This is the upper nose cover of a cargo drone. It sheds rain and sun from the electronics. Measure x from the centreline, f forward from the crossbeam's cover screws, z up from the seam with the lower cover.

The M4 threads are at x ±122, z 19. The crossbeam's top, also z 19, spans f -42 to 2; beyond x ±146 it widens, to f -47 and 10 at most, and runs out through the cover's sides to the barrels. The lower cover's rim runs from (±56, 118) to (±187, 48), then straight back; it has a 2 mm high lip, 1.35 mm inside its outer face, and sends screws up at (±165, 34).

A battery's hood drops in behind f -7, x ±48, up to z 67. Two antenna domes, 48 mm across, stand on top at (±153, -12), each on two M3 screws 24 mm apart, with a lead between. The arms' barrels, radius 34, pass through (±230, 16, -8), level, 41.2° forward of sideways. A flat band runs along each barrel's sides, 34.5 from the axis at the axis's level and 34.0 at the band's top, z 1. Leads inside reach z 14. 2,000 a year.

The cover lives in sun and rain, so it's ASA, moulded with 2.5 mm walls. A flat deck at z 30 carries the domes. In the middle a ridge rises to z 72 and wraps the battery's hood, with about 2 mm of clearance so that the battery drops in freely.

The two M4 screws stand in wells, and their heads bear on 2.5 mm of plastic just above the crossbeam. At the front, posts with 2.5 mm pilot holes, 11 mm deep, take the screws that come up from below. The rim is stepped 2.2 mm high inside, so it laps over the lower cover's lip and water runs past the joint. Where the valleys between ridge and deck end, at about (±90, 96), the plain face would lie 3.5 mm inside the lower cover's, but the lip reaches only 2.5 mm in: a hole of about 1 x 5 mm would be left, and the valley would drain into it. So the foot of each valley is filled out flush with the lower cover's face, up to z 4.7, and the step runs on under it; that leaves a 2.5 mm roof over the lip. A skirt laps the crossbeam in the same way.

The arms' axes lie below the seam's level, so their cut-outs, 1.2 mm clear of the barrels' round, are open downward. The round alone would leave the barrels' flat bands only 0.2 mm at the seam and nothing at z 1, so up to z 2.2 each cut-out's front edge stands at least 1 mm further forward, which clears the bands by 1.2 mm too. With drafted walls, everything then leaves the mould along z and no slides are needed.

The part in build123d (millimetres):

```python
"""Nose cover, drawn where it stands on the aircraft: the nose points to -y, so f = -148 - y, and the seam lies at z = 548. The chin is the lower cover."""

import math
from collections import namedtuple
from functools import cache
from build123d import *

DRAFT, PILOT_DRAFT = 1, 0.5  # degrees, on castings and mouldings, and in the holes for tapping screws
WALL = 2.5  # of moulded covers
End = namedtuple("End", "name turn root heading rise length beam_y")
FRONT = End("front", 0, (230, -164, 540), 41.2, 0, 831, 36)
REAR = End("rear", 180, (230, 262, 556), 38.3, 3.6, 728, 21)
CROSS_W = 44
CROSS_H = 27
CROSS_BOSSES = (92, 122)
ROOT_R_OUT = 34
ROOT_BACK = -54
BATTERY_D = 152
HEAD_D = 112
HEAD_RIM = 224
HEAD_TOP = 268
HOOD_W = 96
PLUG_Y = 83
RIM_ABOVE_ROOT = 31
COVER_EDGE, NOSE_SEAM, NOSE_BACK, NOSE_SIDE, NOSE_DECK, TRAY_BACK, TRAY_Z, CHIN_Z = 6, 548, -103, 187, 578, -107, 494, 468
NOSE_FACE, CHEEK, BROW = (0, -266, NOSE_SEAM), (56, -266, NOSE_SEAM), ((0, -225, 601), (0, -0.76, 0.65))
RIDGE = [((0, 0, 620), (0, 0, 1)), ((0, -142, 620), (0, -0.22, 0.97)), BROW, (NOSE_FACE, (0, -1, 0.05)),
         ((62, -142, 620), (0.75, -0.14, 0.65)), (CHEEK, (0.47, -0.88, 0.05)), ((62, -225, 601), (0.62, -0.56, 0.55))]
SHOULDERS = [((0, 0, NOSE_DECK), (0, 0, 1)), ((89, -216, NOSE_DECK), (0.3, -0.6, 0.74)), (CHEEK, (0.47, -0.88, 0.05)), ((0, -244, NOSE_SEAM), (0, -1, 0.05)),
             ((NOSE_SIDE, 0, NOSE_SEAM), (1, 0, 0.03))]
TRAY = [((0, 0, TRAY_Z), (0, 0, -1)), (NOSE_FACE, (0, -1, -0.03)), (CHEEK, (0.47, -0.88, -0.03)), ((NOSE_SIDE, 0, NOSE_SEAM), (1, 0, -0.03)), ((0, TRAY_BACK, NOSE_SEAM), (0, 1, -0.02))]
CHIN = [((0, 0, CHIN_Z), (0, 0, -1)), (NOSE_FACE, (0, -1, -0.03)), (CHEEK, (0.47, -0.88, -0.03)), ((43, 0, CHIN_Z), (0.5, 0, -0.87)), ((0, -228, CHIN_Z), (0, 0.98, -0.2))]
BROW_RECESS = (50, 20, 48)
VALLEY_FOOT = [(74, -256.3), (99, -242.95), (99, -238), (74, -238)]  # where the left valley between ridge and deck ends, out to the chin's cheek
RECESS = 0.8
ANTENNA_AT = (153, -136)
ANTENNA_SCREWS = (-12, 12)
NOSE_SCREW = (165, -182)
LIP_H, LIP_INSET, LIP_END, SKIRT, SKIRT_LAP = 2, 1.35, -175, (58, 141), 5  # the nose laps the chin, and nose and tail lap their crossbeams
CUT, KEEP = Mode.SUBTRACT, Mode.INTERSECT


def outline(points, radius=0):
    with BuildSketch() as shape:
        with BuildLine():
            Polyline(*points, close=True)
        make_face()
        if radius:
            fillet(shape.vertices(), radius)
    return shape.sketch


def oblong(x0, y0, x1, y1, radius=0):
    return outline([(x0, y0), (x1, y0), (x1, y1), (x0, y1)], radius)


def discs(d, *centres):
    with BuildSketch() as shape:
        with Locations(*centres or [(0, 0)]):
            Circle(d / 2)
    return shape.sketch


def both_sides(points):
    """A left half's points, and their mirror images."""
    return [*points, *((-x, *rest) for x, *rest in reversed(points))]


def prism(sketch, z0, z1, draft=0, on=Plane.XY, mode=Mode.ADD):
    """Extrudes a sketch from z0 to z1 above a plane, up or down, narrowing by the draft angle."""
    solids = []
    for face in sketch.faces():
        solid = Solid.extrude(face, (0, 0, z1 - z0))
        if draft:
            sides = [side for side in solid.faces() if abs(side.normal_at().Z) < 0.5]
            solid = solid.draft(sides, Plane((0, 0, 0), z_dir=(0, 0, z1 - z0)), draft)
        solids.append(on.location * Pos(0, 0, z0) * solid)
    add(solids, mode=mode)


def turned(profile, on=Plane.XY, mode=Mode.ADD):
    """Revolves a profile of radii and heights about a plane's normal."""
    add(on.location * Solid.revolve(Plane.XZ * outline(profile).face(), 360, Axis.Z), mode=mode)


def cone(r0, z0, r1, z1, on=Plane.XY, mode=Mode.ADD):
    turned([(0, z0), (r0, z0), (r1, z1), (0, z1)], on, mode)


def faceted(facets, box, inset=0, mirrored=True):
    """A convex body with round edges, cut from a box by its facets; inset gives the room inside a wall."""
    with BuildPart() as body:
        prism(oblong(*box[0][:2], *box[1][:2]), box[0][2], box[1][2])
        for point, normal in facets:
            for side in (1, -1) if mirrored and normal[0] else (1,):
                out = Vector(side * normal[0], *normal[1:]).normalized()
                split(bisect_by=Plane(Vector(side * point[0], *point[1:]) - out * COVER_EDGE, z_dir=out), keep=Keep.BOTTOM)
        offset(amount=COVER_EDGE - inset, kind=Kind.ARC)
    return body.part


def spot(at, *point):
    """Where a point of a placed frame lies."""
    return tuple(round(v, 4) for v in (at * Pos(*point)).position)


def end_frame(end):
    return Pos(0, *end.root[1:]) * Rot(0, 0, end.turn)


def root_frame(end, side):
    """An arm's root in its crossbeam's coordinates: x along the arm, z up."""
    return Pos(side * end.root[0], 0, 0) * Rot(0, 0, side * (90 - end.heading) - 90) * Rot(0, -end.rise, 0)


def along_x(at=Location()):
    """The plane whose normal is a frame's x axis."""
    return Plane(at * Plane.YZ.location)


def wall_y(end, way):
    """The crossbeam's face toward the batteries (1) or away from them (-1)."""
    return end.beam_y + way * CROSS_W / 2


def cross_bosses(end, xs=CROSS_BOSSES):
    return both_sides([(x, wall_y(end, -1) + 2) for x in xs])


def battery_frame(end):
    return end_frame(end) * Pos(0, end.beam_y + PLUG_Y, RIM_ABOVE_ROOT - HEAD_RIM)


COVER_SEAT = 2.5  # under the screws' heads
CROSS_TOP = {end.name: end.root[2] + CROSS_H for end in (FRONT, REAR)}


def hand_of(end, side):
    """The side of the aircraft, in a crossbeam's coordinates."""
    return side if end == FRONT else -side


def arm_root(end, side):
    """An arm's root on the aircraft; side 1 is the left."""
    return end_frame(end) * root_frame(end, hand_of(end, side))


def cover_screws(end):
    return [spot(end_frame(end), x, y, CROSS_H) for x, y in cross_bosses(end, CROSS_BOSSES[1:])]


def screw_wells(places, top):
    """Counterbores for M4 button screws that bear just above the given places."""
    for x, y, z in places:
        prism(discs(8.4 + 2 * (top - z - COVER_SEAT) * math.tan(math.radians(DRAFT)), (x, y)), top, z + COVER_SEAT, DRAFT, mode=CUT)


def well_bosses(places, top):
    """Leaves the wells' walls standing in a cover's room."""
    for x, y, z in places:
        prism(discs(13.4, (x, y)), top, z, DRAFT, mode=CUT)


def screw_holes(places):
    for x, y, z in places:
        prism(discs(4.6, (x, y)), z, z + COVER_SEAT, 2, mode=CUT)


def hood_well(end, grow):
    """The room that a battery's hood drops into."""
    y = HEAD_D / 2 - BATTERY_D - 1.5 - grow
    prism(oblong(-HOOD_W / 2 - 2.5 - grow, y - 1, HOOD_W / 2 + 2.5 + grow, 0, 7 + grow), HEAD_TOP + 12, HEAD_RIM - 10, DRAFT, Plane(battery_frame(end)), CUT)


def barrel_way(side):
    cone(ROOT_R_OUT + 1.2, ROOT_BACK - 2, ROOT_R_OUT + 1.2, 60, along_x(arm_root(FRONT, side)), CUT)
    r = ROOT_R_OUT + 1.7
    prism(oblong(ROOT_BACK, -r, 0, r), 0, 10.2, 3, Plane(arm_root(FRONT, side)), CUT)  # clears the flat bands along the barrel's sides


def nose_body(inset):
    with BuildPart() as body:
        for facets in (RIDGE, SHOULDERS):
            add(faceted(facets, ((-300, -400, NOSE_SEAM - 2), (300, NOSE_BACK + 4, 700)), inset))
        split(bisect_by=Plane.XY.offset(NOSE_SEAM))
        split(bisect_by=Plane((0, NOSE_BACK - inset, NOSE_DECK), z_dir=(0, 1, 0.02)), keep=Keep.BOTTOM)
    return body.part


@cache
def seam_plan(inset):
    """The chin's rim, so far inside its outer face."""
    with BuildSketch() as plan:
        add(Pos(0, 0, -NOSE_SEAM) * chin_body(inset).faces().sort_by(Axis.Z)[-1])
        add(oblong(-300, -400, 300, LIP_END), mode=KEEP)
    return plan.sketch


def clear_of_crossbeam(end, rim, reach):
    """Cuts a cover's wall on the battery's side back to a skirt, which laps the crossbeam."""
    at, low, behind = Plane(end_frame(end)), rim - end.root[2], wall_y(end, 1) - 5
    prism(oblong(-reach, behind, reach, 100), low, CROSS_H - SKIRT_LAP, 3, at, CUT)
    for x0, x1, y in ((-SKIRT[0], SKIRT[0], -3), (SKIRT[1], reach, behind), (-reach, -SKIRT[1], behind)):
        prism(oblong(x0, y, x1, 100), low, CROSS_H + 1.5, 3, at, CUT)


@cache
def nose_cover_skin():
    width, y0, y1 = BROW_RECESS
    with BuildPart() as cover:
        add(nose_body(0))
        for side in (1, -1):  # fills the valleys' feet, as a roof over the chin's lip
            prism(outline([(side * x, y) for x, y in VALLEY_FOOT]), NOSE_SEAM, NOSE_SEAM + LIP_H + 0.2 + WALL, 3)
        prism(oblong(-width / 2, -y1, width / 2, -y0, 3), 0.1, -RECESS, 55, Plane(BROW[0], (1, 0, 0), BROW[1]), CUT)
        hood_well(FRONT, 0)
        screw_wells(cover_screws(FRONT), NOSE_DECK)
    return cover.part


@cache
def make_nose_cover():
    under = NOSE_DECK - WALL
    with BuildPart() as cover:
        add(nose_cover_skin())
        with BuildPart(mode=CUT):
            add(nose_body(WALL))
            hood_well(FRONT, WALL)
            well_bosses(cover_screws(FRONT), NOSE_DECK)
            prism(discs(7, *both_sides([NOSE_SCREW])), NOSE_DECK, NOSE_SEAM, DRAFT, mode=CUT)
        screw_holes(cover_screws(FRONT))
        prism(discs(2.5, *both_sides([NOSE_SCREW])), NOSE_SEAM, NOSE_SEAM + 11, PILOT_DRAFT, mode=CUT)
        prism(seam_plan(LIP_INSET - 0.1) - discs(7.4, *both_sides([NOSE_SCREW])), NOSE_SEAM, NOSE_SEAM + LIP_H + 0.2, mode=CUT)
        clear_of_crossbeam(FRONT, NOSE_SEAM, NOSE_SIDE + 8)
        for side in (1, -1):
            barrel_way(side)
            prism(oblong(side * (NOSE_SIDE - 12), FRONT.root[1], side * (NOSE_SIDE + 8), 0), NOSE_SEAM, CROSS_TOP["front"] + 1.5, 3, mode=CUT)
            x, y = side * ANTENNA_AT[0], ANTENNA_AT[1]
            prism(discs(3.4, *((x, y + dy) for dy in ANTENNA_SCREWS)), under, NOSE_DECK, 2, mode=CUT)
            prism(discs(8, (x, y)), under, NOSE_DECK, 2, mode=CUT)
    return cover.part


@cache
def chin_body(inset):
    with BuildPart() as body:
        add(faceted(TRAY, ((-300, -400, 400), (300, 0, NOSE_SEAM + 2)), inset))
        add(faceted(CHIN, ((-130, -400, 400), (130, -130, NOSE_SEAM + 2)), inset))
        split(bisect_by=Plane.XY.offset(NOSE_SEAM), keep=Keep.BOTTOM)
        split(bisect_by=Plane.YZ)
        mirror(about=Plane.YZ)
    return body.part


result = make_nose_cover()
```
